The service opening of a vacuum valve needs a frame on the body side. Take the centre of the opening as datum, with u across, to the right as seen from the body, and v up.

Behind the frame, the body's sheet channel butts on, 140 × 27 mm outside and 135 × 22 mm inside; the mechanism is drawn out through it. Stiffening ribs 8 mm thick also meet the back, at u = ±54.5.

In front comes a bonnet with a flat 0.8 mm metal gasket. The bonnet has a sealing ridge, 138 × 39 mm outside with 6 mm corners, 0.55 mm wide at its foot and 0.3 mm high. Its ten M8 screws, at u = 0, ±31.5 and ±63 and v = ±26, reach 9.4 mm into the frame and pull 7.8 kN each. It has 4.2 mm locating holes at (47.25, 26) and (−15.75, −26).

Height is limited to 70 mm. Conditions are 1e-10 mbar and a 200 °C bake. Yearly need: 1,000.

A metal gasket seals only under high pressure, so this frame must stay flat under 78 kN of screw force. It is milled from 304 plate, 141 × 70 mm, and welds to the sheet body.

- **Ridge:** it mirrors the bonnet's, so both bite the gasket along the same line. Its 30° flanks narrow it to 0.2 mm at the crest, which concentrates the force.
- **Thickness:** 10.5 mm. Five screws pull 39 kN on a lever of 6.8 mm from the ridge. Along the ridge that gives 39,000 × 6.8/(141 × 10.5²/6) = 102 MPa. It also holds the full 9.4 mm of screw.
- **Screw holes:** they run through outside the ridge, so they cannot leak. The outer ones pass 0.5 mm beside the ribs.
- **Mouth:** 135 × 22 mm like the channel, with 3.5 mm corners that a 7 mm cutter can make.
- **Dowel holes:** 3.97 mm, to grip 4 mm pins. Their uneven places let the bonnet on one way up only.

CAD program (build123d, mm):

```python
"""Neck flange, the frame round the opening. x is u and y is v; z = 0 is the ridge's crest, and z runs back toward the body."""

from build123d import *

FACE_TO_FACE = 70
BODY_W = 140
BODY_H = 27
WALL = 2.5
INSIDE_W, INSIDE_H = BODY_W - 2 * WALL, BODY_H - 2 * WALL
FRAME_W = 141
NECK_FLANGE_T = 10.5
CORNER_R = 1
LAND, LAND_W, LAND_H, LAND_FLANK, MOUTH_R = (138, 39, 6), 0.55, 0.3, 30, 3.5
SCREW_PITCH, SCREW_V = 31.5, 26  # outside the ridge; the outer ones pass beside the ribs
BONNET_SCREWS = [(SCREW_PITCH * i, s * SCREW_V) for s in (1, -1) for i in range(-2, 3)]
DOWELS = [(1.5 * SCREW_PITCH, SCREW_V), (-SCREW_PITCH / 2, -SCREW_V)]  # they let the bonnet on one way up only
DOWEL_SEAT = 3.97
FLIP = Rot(180, 0, 0)


def ridge_foot():
    with BuildSketch() as s:
        RectangleRounded(*LAND)
        offset(amount=-LAND_W, mode=Mode.SUBTRACT)
    return s.sketch


with BuildPart() as p:
    with BuildSketch(Plane.XY.offset(LAND_H)):
        RectangleRounded(FRAME_W, FACE_TO_FACE, CORNER_R)
    extrude(amount=NECK_FLANGE_T)
    extrude(Pos(0, 0, LAND_H) * FLIP * ridge_foot(), LAND_H, taper=LAND_FLANK)
    with BuildSketch():
        RectangleRounded(INSIDE_W, INSIDE_H, MOUTH_R)
    extrude(amount=LAND_H + NECK_FLANGE_T, mode=Mode.SUBTRACT)
    with Locations(*BONNET_SCREWS):
        Hole(4)
    with Locations(*DOWELS):
        Hole(DOWEL_SEAT / 2)

result = p.part
```
